Holds the coil that releases a small spring brake.
- It sits in a ring groove in an iron cup: 24 mm inside, 36 mm outside, 22 mm deep, open at the rear. Resin fills the rest of the groove, to 0.4 mm below its mouth.
- On one side a channel 7 mm wide widens the groove out to 20.5 mm from the axis; two leads run down it.
- Coil: 1,250 turns of 0.224 mm wire (about 0.25 mm over the enamel), wound in layers.
- The wire's ends are soldered to two pins, 1 mm thick and 4 mm long, in the channel at ±1.9 mm across and 18.8 mm from the axis.
- The coil reaches about 100 °C.
- One a motor, 20,000 a year.

Space for copper comes first, so the walls are thin: 1 mm at most, moulded in PBT-GF30, which stands the coil's heat. The bobbin is 21 mm long, 1 mm less than the groove, with 0.15 mm of play all round, inside and outside.

Between the cheeks lie 19 mm. At 0.25 mm a turn that is 76 turns a layer, so 1,250 turns need 17 layers, or 4.25 mm. From the barrel at 13.15 mm to the winding's limit at 17.5 mm there are 4.35 mm.

The rear cheek has a lug that fits the channel. It clocks the bobbin and holds both pins in 1.1 mm holes, next to the leads. A slot 1 mm wide through cheek and lug brings the wire's start up past the layers.

The cheeks are drafted by 1° for the two slides that form the winding room, and the bore by 0.5°. A flat across both cheeks, 17.4 mm from the axis, keeps the trimmed gate off the cup's wall. It cuts the cheeks no lower than the winding, which reaches 13.15 + 4.25 = 17.4 mm: with a flat at 17 mm the winding would stand 0.4 mm above them, and end turns of the last layer could slip off. The gate is trimmed to 0.3 mm at most. It then ends 17.7 mm from the axis, 0.3 mm short of the cup's wall, which is more than the 0.15 mm of play.

CAD program (CadQuery, mm):

```python
"""Bobbin."""

from math import radians, tan
import cadquery as cq

LINER_DRAFT = 0.5
CORE_D = 24
GROOVE_D = 36
CHANNEL_W, CHANNEL_TOP, CHANNEL_R = 7, 20.5, 1
BOBBIN_L = 21
BOBBIN_WALL = 1
BOBBIN_PLAY = 0.15
START_SLOT = 1
GATE_VESTIGE = 0.3
GATE_FLAT = GROOVE_D / 2 - 2 * BOBBIN_PLAY - GATE_VESTIGE  # level with the top of the winding
TERMINAL_X = 1.9
TERMINAL_Y = 18.8
TERMINAL_HOLE = 1.1
CAP_DRAFT = 1


def lean(length, angle):
    return length * tan(radians(angle))


TERMINAL_SPOTS = [(TERMINAL_X, TERMINAL_Y), (-TERMINAL_X, TERMINAL_Y)]


def lead_channel(inset=0):
    """Runs down the outer pole beside the coil, for the bobbin's lug and the two leads."""
    depth = (GROOVE_D - CORE_D) / 2
    return (
        cq.Sketch()
        .push([(0, CHANNEL_TOP - inset - depth / 2)])
        .rect(CHANNEL_W - 2 * inset, depth)
        .reset()
        .vertices()
        .fillet(CHANNEL_R)
    )


def bobbin_window(outer):
    """The winding's section between the bobbin's drafted cheeks."""
    barrel = CORE_D / 2 + BOBBIN_PLAY + BOBBIN_WALL
    taper = lean(outer - barrel, CAP_DRAFT)
    return (
        cq.Sketch()
        .polygon([
            (barrel, BOBBIN_WALL),
            (outer, BOBBIN_WALL - taper),
            (outer, BOBBIN_L - BOBBIN_WALL + taper),
            (barrel, BOBBIN_L - BOBBIN_WALL),
            (barrel, BOBBIN_WALL),
        ])
        .vertices("<X")
        .fillet(BOBBIN_WALL / 2)
    )


cheek, bore = GROOVE_D / 2 - BOBBIN_PLAY, CORE_D / 2 + BOBBIN_PLAY
bobbin = cq.Workplane("XY").circle(cheek).extrude(BOBBIN_L)

# Lug on the rear cheek: it carries the terminals and clocks the bobbin in the cup's channel
lug = (
    cq.Workplane("XY", origin=(0, 0, BOBBIN_L - BOBBIN_WALL))
    .placeSketch(lead_channel(BOBBIN_PLAY))
    .extrude(BOBBIN_WALL)
)
winding = (
    cq.Workplane("XZ")
    .placeSketch(bobbin_window(CHANNEL_TOP + 1))
    .revolve(360, (0, 0, 0), (0, 1, 0))
)
liner = cq.Workplane(obj=cq.Solid.makeCone(bore, bore + lean(BOBBIN_L, LINER_DRAFT), BOBBIN_L))
bobbin = bobbin.union(lug).cut(winding).cut(liner)

# Flat across both cheeks, along which the gate is trimmed: it keeps the vestige off the cup's wall
bobbin = bobbin.cut(
    cq.Workplane("XY")
    .box(GROOVE_D, GROOVE_D, BOBBIN_L, centered=(True, True, False))
    .translate((0, -GATE_FLAT - GROOVE_D / 2, 0))
)

# Holes for the terminals, and the slot in which the start of the wire passes the layers
rear = cq.Workplane("XY", origin=(0, 0, BOBBIN_L))
terminals = rear.pushPoints(TERMINAL_SPOTS).circle(TERMINAL_HOLE / 2).extrude(-2 * BOBBIN_WALL)
start_slot = (
    rear.center(0, bore + 1.6 * BOBBIN_WALL + CHANNEL_TOP / 2)
    .rect(START_SLOT, CHANNEL_TOP)
    .extrude(-2 * BOBBIN_WALL)
)
bobbin = bobbin.cut(terminals).cut(start_slot)

result = bobbin
```
